Behind a freezer's outer door are two light inner doors, each a frame with two metal skins and foam between. You are designing the frame's horizontal member, used at the top and bottom of both doors: 8,000 a year.

Datum is the door's outer edge and front face. The door is 490 mm wide and 35 mm thick. Upright members of the same depth meet yours at the corners, on 45° joints. The skins are 0.6 mm thick; their outer surfaces lie 1.5 and 33.5 mm behind the front face, and their edges stop 12 mm inside the door's edge. Both edges must be covered. Liquid foam fills the space and bonds to whatever it touches.

A rubber gasket is pushed into the back face, 6 mm in from the edge. Its foot has a neck 3 mm wide and 1.5 mm long, then a barb 4.4 mm wide, and is 4.2 mm long in all. Hinges and latch load only the uprights. The back faces −86 °C and gets wiped with 70% ethanol.

The section is the same along the whole member, so I extrude it and saw the ends to 45°, 490 mm long at the outer edge. Polycarbonate stays tough in deep cold and carries little heat from the front face to the back, where a metal frame would bridge the foam. Its resistance to repeated ethanol wiping is still to be tested.

It is a channel that opens into the door, so the foam fills it and bonds to it. The lips are 16 mm wide and cover the skins' edges by 4 mm. At 1.5 mm thick they bring the door to 35 mm over skins that are 32 mm apart. The outer wall is 2 mm.

The gasket's groove is 3 mm wide at its mouth and 6 mm wide behind. The 4.4 mm barb snaps in and catches by 0.7 mm on each side. At 4.5 mm deep, the groove leaves 0.3 mm beyond the foot. A 1.5 mm wall closes it from behind; without it, foam would fill the groove before the gasket went in.

CAD program (CadQuery, mm):

```python
"""Inner rail."""

import cadquery as cq

INNER_W = 490
INNER_T = 35
INNER_LIP = 16

length = INNER_W
reach = length / 2 + 100
u, face = -6, INNER_T

# A groove for a gasket's barbed foot, and the wall round it.
slot = (
    cq.Workplane("YZ")
    .polyline([
        (u - 1.5, face), (u - 1.5, face - 1.5), (u - 3, face - 1.5), (u - 3, face - 4.5),
        (u + 3, face - 4.5), (u + 3, face - 1.5), (u + 1.5, face - 1.5), (u + 1.5, face),
    ])
    .close()
    .extrude(reach, both=True)
)
wall = cq.Workplane("YZ").center(u, face - 3).rect(9, 6).extrude(reach, both=True)

# One side of a frame, along x; the section's x points out of the frame and its y to the back.
mitre = (
    cq.Workplane("XY")
    .polyline([
        (90 - length / 2, -90), (length / 2 - 90, -90),
        (length / 2 + 90, 90), (-90 - length / 2, 90),
    ])
    .close()
    .extrude(100, both=True)
)

bar = (
    cq.Workplane("YZ")
    .moveTo(0, INNER_T)
    .lineTo(-INNER_LIP, INNER_T)
    .lineTo(-INNER_LIP, INNER_T - 1.5)
    .lineTo(-2, INNER_T - 1.5)
    .lineTo(-2, 1.5)
    .lineTo(-INNER_LIP, 1.5)
    .lineTo(-INNER_LIP, 0)
    .lineTo(-1, 0)
    .tangentArcPoint((0, 1), relative=False)
    .close()
    .extrude(reach, both=True)
    .union(wall)
    .cut(slot)
    .intersect(mitre)
)

result = bar
```
